Tyre for the driven wheels of a pool cleaner that works on vinyl liners and polyester. Axial positions are from the wheel's middle plane, outward positive.
- Axle 105 mm above the floor.
- Hub: a rim of 79.5 mm radius with 40 keys, each 3 mm wide, reaching a radius of 90 mm from -9.5 to +9.6 mm. Outside them is a disc of 83.5 mm radius, out to +12.1 mm.
- The body's side stands at -14.5 mm.
- Torque up to 12.8 N m, both ways, without slipping on the hub.
- Grips wet, slimy floors, leaves no marks, and helps the machine off an obstacle it has stuck on.
- Owners fit it by hand, without glue, and must see when it is worn.
- Chlorine, salt and sun.
- 80,000 a year.

To go on by hand, the tyre's inner side wall must stretch from 79.8 to 90 mm radius over the keys, about 13%. TPU does that and springs back. Two side walls, 2.8 mm thick, then hold the keys between them.

Friction alone shouldn't carry the torque. Sixteen lugs inside stand beside eight of the keys, one on each side. In either direction eight lugs share 12.8 N m / 0.09 m = 142 N, or 18 N each.

The tread has 79 soft fins, 12 mm tall and 2.4 mm wide at the tip, with round grooves between them. Three neighbouring fins are raised by 2.5, 5 and 2.5 mm, so each turn lifts the machine and can rock it free. Bars in three groups of fins begin 3 mm below the tips and show the wear.

The tyre is 25 mm wide and clears the body by 2 mm. The mould parts round the fins' middle, and the tyre is stretched off its core.

The part in FreeCAD (millimetres):

```python
"""Tyre, about the X axis. The wheel's middle plane lies at x = 132.5, and outward is +x."""

import FreeCAD as App
import Part
from FreeCAD import Vector
from math import cos, hypot, radians, sin, sqrt, tan

DRAFT = 0.6  # degrees, on ribs, bores and inner walls
TYRE_R = 105
TYRE_IN, TYRE_OUT = 120, 145
TREAD_R, TREAD_T, TYRE_SIDE = 93, 3, 2.8
FINS, FIN_ROOT, FIN_TIP, FIN_CROWN, FIN_BLEND = 79, 3.2, 2.4, 0.6, 1.5
HUMP = (2.5, 5, 2.5)  # three raised fins that rock the machine off an obstacle
WEAR_GROUPS, WEAR_FINS, WEAR_R = (9, 35, 61), 9, 101
DISC_R = 83.5
RIM_R = 79.5
KEYS = 40
KEY_W = 3

ORIGIN, AXIS = Vector(0, 0, 0), Vector(1, 0, 0)


def lean(depth, angle=DRAFT):
    return abs(depth) * tan(radians(angle))


def arc_radius(half_chord, rise):
    return (half_chord ** 2 + rise ** 2) / (2 * rise)


KEY_IN, KEY_OUT, KEY_R = TYRE_IN + TYRE_SIDE + 0.2, TYRE_OUT - TYRE_SIDE - 0.1, TREAD_R - TREAD_T

middle, tight = (TYRE_IN + TYRE_OUT) / 2, KEY_R - 0.04
pitch, foot = 360 / FINS, TREAD_R + FIN_BLEND
width = TYRE_OUT - middle
slim = lean(width)


def fin(tip):
    """Outer half of a fin along +Y, with drafted flanks and a crowned tip."""
    low, high = TREAD_R - 1, tip + 1
    slope = (FIN_ROOT - FIN_TIP) / 2 / (tip - foot)
    w = FIN_ROOT / 2 + slope * (foot - low)
    flank = Part.Face(Part.makePolygon([
        Vector(middle, low, w),
        Vector(TYRE_OUT, low, w - slim * hypot(1, slope)),
        Vector(TYRE_OUT, low, -4),
        Vector(middle, low, -4),
        Vector(middle, low, w),
    ])).extrude(Vector(0, high - low, -slope * (high - low)))
    body = flank.common(flank.mirror(ORIGIN, Vector(0, 0, 1)))

    r = arc_radius(FIN_TIP / 2, FIN_CROWN)
    centre = tip + FIN_CROWN - r
    crown = Part.makeCone(r, r - slim, width, Vector(middle, centre, 0), AXIS)
    below = Part.makeBox(width, centre + 0.3 - (low - 1), 6, Vector(middle, low - 1, -3))
    return body.common(below.fuse(crown))


# round grooves between the fins
turn = radians(pitch / 2)
groove_bottom = TREAD_R + 0.1
groove_r = arc_radius(foot * sin(turn) - FIN_ROOT / 2 * cos(turn),
                      foot * cos(turn) + FIN_ROOT / 2 * sin(turn) - groove_bottom)
groove = Part.makeCone(groove_r, groove_r + slim, width, Vector(middle, groove_bottom + groove_r, 0), AXIS)
grooves = [groove.rotated(ORIGIN, AXIS, pitch * (k + 0.5)) for k in range(FINS)]
tread = Part.makeCylinder(TREAD_R + 2, width, Vector(middle, 0, 0), AXIS).cut(grooves)

fins = []
for k in range(FINS):  # fins with crowned tips
    tip = TYRE_R + (HUMP[(k + 1) % FINS] if (k + 1) % FINS < len(HUMP) else 0) - FIN_CROWN
    fins.append(fin(tip).rotated(ORIGIN, AXIS, pitch * k))
half = tread.multiFuse(fins).removeSplitter()
tyre = half.fuse(half.mirror(Vector(middle, 0, 0), AXIS))

# hollow for the rim, the keys and the disc, with a rounded outer lip
lip, mouth = 1.2, DISC_R + 0.2
round_lip = Part.Arc(
    Vector(TYRE_OUT - lip, mouth, 0),
    Vector(TYRE_OUT - lip + lip / sqrt(2), mouth + lip - lip / sqrt(2), 0),
    Vector(TYRE_OUT, mouth + lip, 0),
).toShape()
profile = Part.makePolygon([Vector(x, r, 0) for r, x in (
    (mouth + lip, TYRE_OUT),
    (DISC_R + 3, TYRE_OUT),
    (DISC_R + 3, TYRE_OUT + 1),
    (0, TYRE_OUT + 1),
    (0, TYRE_IN),
    (RIM_R + 0.3, TYRE_IN),
    (RIM_R + 0.3, TYRE_IN + TYRE_SIDE),
    (tight - lean(KEY_OUT - KEY_IN), TYRE_IN + TYRE_SIDE),
    (tight, TYRE_OUT - TYRE_SIDE),
    (mouth, TYRE_OUT - TYRE_SIDE),
    (mouth, TYRE_OUT - lip),
)])
hollow = Part.Face(Part.Wire([round_lip] + profile.Edges)).revolve(ORIGIN, AXIS, 360)
hollow.rotate(ORIGIN, AXIS, 360 * 0.245 / KEYS)  # the seam lies under a lug
tyre = tyre.cut(hollow)

lug = Part.makeBox(TYRE_OUT - TYRE_IN - 2, 3, KEY_W, Vector(TYRE_IN + 1, KEY_R - 2, -KEY_W / 2))
lugs = [lug.rotated(ORIGIN, AXIS, 360 * (k + s * 0.245) / KEYS)
        for k in range(0, KEYS, 5) for s in (-1, 1)]  # lugs that take the hub's keys

# wear marks, narrowing along Y and then turned to narrow along X
mark = Part.makeWedge(WEAR_R - 1, middle, -1.9, -1.9 + slim, WEAR_R - 1 + slim,
                      WEAR_R + 1, TYRE_OUT, 1.9, 1.9 - slim, WEAR_R + 1 - slim)
mark.rotate(ORIGIN, Vector(1, 1, 0), 180)
marks = [mark.rotated(ORIGIN, AXIS, pitch * (first + k)) for first in WEAR_GROUPS for k in range(WEAR_FINS)]

result = tyre.multiFuse(lugs + marks).removeSplitter()
Part.show(result)
```
